Please design the hinge pin for the knuckles of a prosthetic hand.

A nylon fork carries it. Measured from the fork's middle, the cheeks begin 4.6 mm to each side, and the outer surface is at least 8.1 mm out on the pin's axis. A reamed 5.0 mm hole enters from one side, crosses one cheek and ends blind in the other, 7.0 mm past the middle. Between the cheeks a nylon tongue, 8.3 mm wide with the same 5.0 mm bore, must swing freely through 90°.

The pin mustn't turn or creep out of the fork, or stand proud of it. A clinic must be able to take it out again from the side it went in.

A 30 N push on the fingertip puts up to 560 N across the pin when the finger is against its stop, or 2.8 N m sideways. It gets wet with sweat and rain. The yearly need is 750.

One end must hold and the rest must run, in a single reamed bore. So the journal is 4.92 mm across, free in the 5.0 mm holes, and the last 2.6 mm is a knurled head of 5.06 mm that bites into the entry cheek. The head starts 4.8 mm from the middle, just inside that cheek, so it never touches the tongue.

The pin is 14.4 mm long. Seated on the blind end it stops 7.4 mm from the middle, about 0.7 mm below the surface. Short tapers lead in the tip and the knurl.

Nobody can push it out of a blind hole, so the head has an M2 thread, 4 mm deep, for a screw that draws it.

Under 560 N each cheek takes 280 N, about 3.7 mm from the centre of the tongue's half of the load. That is some 1040 N mm, or 89 MPa in the journal, well within stainless 303, which also turns cleanly and resists sweat, though less than 304.

The part in FreeCAD (millimetres):

```python
"""Knuckle pin. Its origin is the middle of its tip, 7.0 mm past the fork's middle at the blind end; z runs toward the head."""

import FreeCAD as App
import Part
from FreeCAD import Vector

KNUCKLE_BORE = 5
PIN_PLAY, PIN_GRIP = 0.08, 0.06  # in a reamed bore the journal runs free and the knurl is tight
PIN_LENGTH = 14.4
PIN_HEAD = 2.6
PIN_THREAD, PIN_THREAD_CORE, PIN_THREAD_DEPTH, PIN_PILOT_DEPTH = 2, 1.6, 4, 6  # an M2 screw draws the pin out
PIN_TAPER = 0.4
LEAD_IN = 0.3
bore = KNUCKLE_BORE

neck, journal, head = PIN_LENGTH - PIN_HEAD, (bore - PIN_PLAY) / 2, (bore + PIN_GRIP) / 2
points = [(0, 0), (journal - LEAD_IN, 0), (journal, PIN_TAPER), (journal, neck - PIN_TAPER), (head, neck),
          (head, PIN_LENGTH), (0, PIN_LENGTH), (0, 0)]
profile = Part.Face(Part.makePolygon([Vector(x, 0, z) for x, z in points]))
part = profile.revolve(Vector(0, 0, 0), Vector(0, 0, 1), 360)

top, down = Vector(0, 0, PIN_LENGTH), Vector(0, 0, -1)
part = part.cut(Part.makeCylinder(PIN_THREAD / 2, PIN_THREAD_DEPTH, top, down))
part = part.cut(Part.makeCylinder(PIN_THREAD_CORE / 2, PIN_PILOT_DEPTH, top, down))

result = part
Part.show(result)
```
